On the forehead of a reception robot a small camera looks out through a moulded housing. The part wanted here frames the lens as a neat dark field and hides the rough opening. 3,000 a year.

- The housing offers a flat pocket, 32.4 × 42.4 mm, 1 mm deep, with 8.2 mm corner radii.
- Lens axis: on the pocket's vertical centre line, 12 mm above its middle.
- The housing's own opening there is 12 mm in diameter, and its edge must not show.
- The lens surface lies 2 mm behind the pocket's floor. From its centre a cone of 90 degrees must stay free, with nothing in front that could blur or reflect.
- It is wiped daily and must come without visible screws.

Any pane in front of the lens could reflect or smear, so the lens looks through a hole and the part is a dark frame. Black acrylic, 1.5 mm thick, gives a glossy field without paint, and laser cutting leaves a clean edge. The shape is flat, so no tool is needed.

The outline is 32 × 42 mm with 8 mm corners, which leaves 0.2 mm to the pocket all round. The pocket locates the piece and it is bonded in, with no screws. It stands 0.5 mm proud of the housing.

The hole is 11 mm in diameter, 12 mm above the middle. It covers the edge of the housing's 12 mm opening by 0.5 mm all round. Its front rim lies 3.5 mm ahead of the lens surface, so the free cone is 2 × atan(5.5/3.5), about 115 degrees, against the 90 asked.

CAD program (build123d, mm):

```python
"""Camera window."""

import math
from build123d import *

LENS_V = 125
PANE_W, PANE_H, PANE_T, PANE_V = 32, 42, 1.5, 113
UP = (0, 0, 1)
CUT = Mode.SUBTRACT


def tan(degrees):
    return math.tan(math.radians(degrees))


def rounds(points, way, d, length, mode=Mode.ADD, taper=0):
    """A boss or a hole from each point; taper narrows it along its way."""
    planes = [Plane(point, z_dir=way) for point in points]
    add([Solid.make_cone(d / 2, d / 2 - length * tan(taper), length, plane) if taper else Solid.make_cylinder(d / 2, length, plane) for plane in planes], mode=mode)


def slab(size, radius, zs, about=(0, 0), plane=Plane.XY, mode=Mode.ADD, taper=0):
    """A prism with round corners between two heights over a plane; taper narrows it toward the second."""
    with BuildSketch(plane.offset(zs[0])) as outline:
        with Locations(about):
            RectangleRounded(*size, radius)
    extrude(outline.sketch, amount=zs[1] - zs[0], taper=taper, mode=mode)


with BuildPart() as pane:
    slab((PANE_W, PANE_H), 8, (0, PANE_T))
    rounds([(0, LENS_V - PANE_V, 0)], UP, 11, PANE_T, CUT)

result = pane.part
```
